The foot of a bench-mounted robot arm. It ties the first joint to the bench and lets the supply cable in. Heights are from the bench, angles from the front.

- Bench: four M8 socket screws on Ø132 at 45°, 135°, 225° and 315°, with Ø15 washers; two Ø8 dowels on Ø120 at 0° and 180°.
- Joint: sits on a flat face at 21.35 mm, with a Ø92 spigot 5.5 mm long and ten M4 screws on Ø101, the first at 0°. A radial M3 screw at −18°, 3 mm below that face, locks the spigot.
- A wiper ring, Ø112.6 to Ø115.8, runs on the same face.
- Cable gland M12 × 1.5 at 90°, axis at 8 mm, for a 7 mm cable. Its cores need a free bow inside, and its earth lug an M3 screw.
- Load: 281 N m, as twist or as tilt.
- Indoor use, IP54. 2,000 a year.

Nearly everything here is round, so I turn it from 6061-T6 bar and mill the rest. It is then tumbled, so that no edge cuts the wires, and anodised. The joint's face and the earth lug's seat stay bare, as they carry the protective earth.

A Ø116 drum carries the joint's face and the wiper's track. Inside it is open to Ø92 down to a 4 mm floor: the top of that bore centres the spigot, and the space below takes the bow of wire and the earth screw.

Round the drum runs a Ø149 rim, 16 mm high, which leaves 2 mm of metal above and below the gland's M12 thread. At the bolts it is milled down to 11 mm. The washers lie there with 0.4 mm to the drum and 1 mm to the edge.

If the dowels alone take the twist, each carries 281 N m / 0.12 m = 2.3 kN. Over a hole Ø8 × 7 mm deep that is 42 MPa, which the aluminium stands easily. The dowel holes are blind, so they do not open the top.

CAD program (build123d, mm):

```python
"""Base plate."""

import math
from types import SimpleNamespace
from build123d import *

SHOULDER_HEIGHT = 89.2
SHOULDER_OFFSET = 135.85
PITCH = {2: 0.4, 2.5: 0.45, 3: 0.5, 4: 0.7, 5: 0.8, 6: 1, 8: 1.25}
CLEAR = {2: 2.4, 2.5: 2.9, 3: 3.4, 4: 4.5, 5: 5.5, 6: 6.6, 8: 8.5}
LARGE = SimpleNamespace(
    name="Large", r=58, port=68, out=SHOULDER_OFFSET - 68, end=-60, rim=33, cheek=30,
    screw=4, screws=10, screw_r=50.5, screw_length=10, tap=8, key=8.6, twist=10, flange=3, pilot=46, recess=40, align_screw=16, grease_way=2, grease_slope=35,  # coupling
    gear_r=55, gear_face=-59, gear_ring=-48.5, gear_back=-25, gear_screws=12, gear_screw_r=51, gear_screw_length=35, gear_tap=9.6,  # size 25 gear
    spline_r=42.5, spline_screws=16, spline_screw_r=38.5, spline_screw_length=12, spline_bore=32, cam=12,
    stator_r=42.5, stack=19, rotor_r=28, bearing=(12.5, 18.5, 7), seal_r=17.5, seat_r=14, nose_r=11.5, inner_seal=(11, 14, 4), shaft_bore=9.5, tube=(7.5, 9),
    amps=11.5, peak_amps=16,  # the motor's rating, 1.5 N m or 16 kPa in its air gap, and what the peak torque takes through a gear that passes 72 %
    clutch_r=15.5, clip=(11, 1.2), pin_r=26.5, post_r=37, board_r=45, window=(27, 40, 26), way=17, tie=15.5, guide_r=5,
    sockets=(("MF6", -8, 20, 0), ("GH2", 7, 21, 0), ("MF6", 24, 8, 90), ("GH2", 25, -5.5, 90), ("MR30", 29, -22.4, 90), ("SH2", -33, -6, 90), ("SH5", -3, 37.5, 0), ("DF6", -4, 30, 180)),
    top=66.5, tilt=6, crown=500, edge=13, lid_r=51, lids=((0, 50, 8), (135, 15, 30), (225, 15, 30)))
GREASE_Z = -3
BASE_R, BASE_RIM, BASE_SEAT, BASE_POCKET, BASE_BOLT_R = 74.5, 16, 11, 31, 66
BASE_TOP = SHOULDER_HEIGHT - LARGE.out
BASE_FLOOR = 4
BASE_DOWEL_R = 60
GLAND_Z = 8
BASE_FLAT = 73.5
GLAND_THREAD = 8
CABLE_D = 7
EARTH_R = 28
UP, DOWN = (Align.CENTER, Align.CENTER, Align.MIN), (Align.CENTER, Align.CENTER, Align.MAX)
CUT = Mode.SUBTRACT


def turned(angle):
    return Rot(0, 0, angle)


def circle_of(r, count, start=0.0, z=0.0, down=False):
    """Places evenly spaced on a circle, x outward; their z points down if asked."""
    return [turned(start + 360 * k / count) * Pos(r, 0, z) * Rot(180 * down, 0, 0) for k in range(count)]


def radial(r, angle, z):
    """A place on a barrel, with z pointing outward."""
    return turned(angle) * Pos(r, 0, z) * Rot(0, 90, 0)


def section(*corners):
    """Half section about z from corners (r, z); a third number chamfers that corner or, if negative, rounds it."""
    with BuildSketch(Plane.XZ) as half:
        with BuildLine():
            Polyline(*[c[:2] for c in corners], close=True)
        make_face()
        for r, z, size in (c for c in corners if len(c) == 3):
            corner = half.vertices().sort_by_distance((r, z, 0))[0]
            chamfer(corner, size) if size > 0 else fillet(corner, -size)
    return half.sketch


def revolved(half):
    with BuildPart() as piece:
        revolve(half)
    return piece.part


def drilled(places, d, depth):
    """Holes into the part being built."""
    with Locations(*places):
        Cylinder(d / 2, depth, align=DOWN, mode=CUT)


def tapped(places, d, depth):
    """Metric coarse threads, drilled three pitches deeper."""
    r, core, end = d / 2, (d - PITCH[d]) / 2, -depth - 3 * PITCH[d]
    hole = revolved(section((0, 0), (r, 0), (r, -depth), (core, -depth), (core, end), (0, end)))
    with Locations(*places):
        add(hole, mode=CUT)


def coupling_holes(j, face=Location()):
    return [face * place for place in circle_of(j.screw_r, j.screws, 180 / j.screws)]


def grease_hole(j, face):
    return face * radial(j.r, 0, GREASE_Z)


def grease_port(j, face):
    """Cuts the M3 thread that leads to the pilot bore. Its screw locks the joint's spigot; with the screw out, grease for the joint's gear goes in here."""
    drilled([grease_hole(j, face) * Pos(0, 0, 1)], 3, j.r - j.pilot + 2)


BASE_FACE = Pos(0, 0, BASE_TOP) * turned(-18)
GLAND, EARTH = radial(BASE_FLAT, 90, GLAND_Z), Pos(EARTH_R, 0, BASE_FLOOR)
BASE_BOLTS, BASE_DOWELS = circle_of(BASE_BOLT_R, 4, 45, BASE_SEAT), circle_of(BASE_DOWEL_R, 2, down=True)


def base_plate_section():
    return section((0, 0), (BASE_R, 0, 0.5), (BASE_R, BASE_RIM, 0.8), (LARGE.r, BASE_RIM, -1.5), (LARGE.r, BASE_TOP, 0.5), (LARGE.pilot, BASE_TOP, 0.4), (LARGE.pilot, BASE_FLOOR), (0, BASE_FLOOR))


def base_pockets():
    """Flats for the four bolt heads; the two at the front (+x) share one."""
    with BuildSketch(Plane.XY.offset(BASE_SEAT)) as pockets:
        with Locations((BASE_POCKET + 30, 0)):
            Rectangle(60, 2 * BASE_POCKET + 100)
        with Locations(*[(-BASE_POCKET - 25, side * (BASE_POCKET + 25)) for side in (-1, 1)]):
            Rectangle(50, 50)
        Circle(LARGE.r + 0.1, mode=CUT)
        fillet([v for v in pockets.vertices() if math.hypot(v.X, v.Y) < LARGE.r + 1 and abs(v.Y) > 1], 10.5)
    return pockets.sketch


with BuildPart() as piece:
    revolve(base_plate_section())
    extrude(base_pockets(), BASE_TOP, mode=CUT)
    drilled(BASE_BOLTS, CLEAR[8], BASE_SEAT)
    drilled(BASE_DOWELS, 8, 7)
    drilled(BASE_DOWELS, 7.8, 7.6)
    tapped(coupling_holes(LARGE, BASE_FACE), LARGE.screw, LARGE.tap)
    grease_port(LARGE, BASE_FACE)
    with Locations(GLAND):  # seat, M12 x 1.5 thread and wire way of the cable gland
        Box(2 * BASE_RIM, 30, 2, align=UP, mode=CUT)
    drilled([GLAND], 12, GLAND_THREAD + 2.5)
    drilled([GLAND], 10.5, GLAND_THREAD + 7)
    drilled([GLAND], CABLE_D + 0.5, BASE_FLAT - LARGE.pilot + 1)
    drilled([EARTH], 3, BASE_FLOOR)

result = piece.part
```
